Both lifting actuators on our floor robot are pinned at each end, and the four joints are nearly alike. Design the one pin for them.

Measured along the pin from the outer face of the first ear: steel ear 0 to 4 mm, actuator eye 19 or 20 mm wide centred in the 21 mm gap, second ear 25 to 29 mm. The ears have holes or slots 10.2 mm wide; the eye is bored 10.05 mm. The paint on the ears adds a little to the 29 mm.

An actuator can pull or push 1,000 N, and the joint swings through a few degrees at every lift. Dirty water and detergent reach it. A dealer must be able to take the pin out from one side with hand tools and put the same one back. 1,200 a year.

Stainless 303 suits a wet joint and turns well, and 1,200 a year is steady work for a bar lathe.

The shank is 9.95 mm, which leaves 0.1 mm in the eye and 0.25 mm in the ears. At 1,000 N each of the two shear planes sees 500 / 77.8 = 6 MPa. Bending matters more: 500 N over about 7.8 mm, from the middle of an ear to the middle of half the eye, gives 3,900 Nmm. Divided by 96.7 mm³ that is 40 MPa, still modest.

A head 15 mm across and 3 mm thick stops the pin at one side. At the other a groove 8 mm in diameter and 1.05 mm wide takes a standard DIN 6799 clip, which comes off with a screwdriver and can be replaced. Head and groove are 30 mm apart, 1 mm more than the bare ears, for paint and free movement. The tip is chamfered to find the holes.

The part in CadQuery (millimetres):

```python
"""Clevis pin."""

import cadquery as cq

PLATE_T = 4
LUG_Y = 10.5
PIN_D = 9.95
SHORT_GRIP = 2 * (LUG_Y + PLATE_T) + 1
PIN_HEAD_T = 3


def pin_profile(grip, head=15):
    """Head, shank, and the groove for a DIN 6799 clip of size 8."""
    r = PIN_D / 2
    return [(0, -PIN_HEAD_T), (head / 2, -PIN_HEAD_T), (head / 2, 0), (r, 0), (r, grip), (4, grip), (4, grip + 1.05), (r, grip + 1.05), (r, grip + 3.5), (r - 1, grip + 4.5), (0, grip + 4.5)]


result = (
    cq.Workplane("XZ")
    .polyline(pin_profile(SHORT_GRIP))
    .close()
    .revolve(360, (0, 0), (0, 1))
)
```
